- A coloured accent round the hub on each flank of a pool robot; two per machine, 200,000 a year.
- It lies in a round recess of the side cover, 91.4 mm wide and 2.2 mm deep, with a 62 mm hole in the middle.
- A groove runs round the recess floor at a radius of 39 mm, 3.6 mm wide at its bottom and 0.6 mm deep, as room for the stub of a gate.
- A hub cap snaps into that hole afterwards. The cap's flange is 65.6 mm across, and its underside stops 1 mm above the recess floor.
- The only loads are knocks against the pool wall.
- The colour must last in sun and chlorine.
- No tool marks on the visible face.

The cap that follows can do the holding, so the ring needs no clips or glue. It has a thin inner ledge, 1 mm high, that reaches in to a 63.2 mm bore. The cap's flange covers 1.2 mm of it all round and traps it against the recess floor.

Outside the ledge the ring is 2.5 mm high, so it stands 0.3 mm proud of the cover and its edge reads as a clean line. It is 91 mm across, 0.2 mm clear on each side, and 66 mm inside, close round the cap. Small bevels break both upper edges.

ASA is coloured right through and keeps its colour outdoors, so a scrape shows no other layer and no paint is needed. The mould parts at the back face and is gated there, out of sight. The gate sits 39 mm from the ring's axis, over the groove in the recess floor, and its stub must stay under 0.6 mm high, or the ring won't lie flat and the cap won't snap in.

The part in OpenSCAD (millimetres):

```openscad
// Trim ring. z points out of the side cover: the recess floor is at RING_SEAT, the cover's outer face at COVER_Z.

$fn = 192;

COVER_Z = 41;
RING_D = 91;
HUB_CAP_D = 66;
HUB_HOLE = 62;
RING_SEAT = 38.8;

r0 = HUB_CAP_D / 2;
r1 = RING_D / 2;
top = COVER_Z + 0.3;

// A profile (r, z), revolved.
module turned(profile) {
    rotate_extrude()
        polygon(profile);
}

module ring() {
    turned([
        [HUB_HOLE / 2 + 0.6, RING_SEAT],
        [r1, RING_SEAT],
        [r1 - 0.05, top - 0.5],
        [r1 - 0.6, top],
        [r0 + 0.4, top],
        [r0, top - 0.4],
        [r0, RING_SEAT + 1],
        [HUB_HOLE / 2 + 0.6, RING_SEAT + 1]
    ]);
}

ring();
```
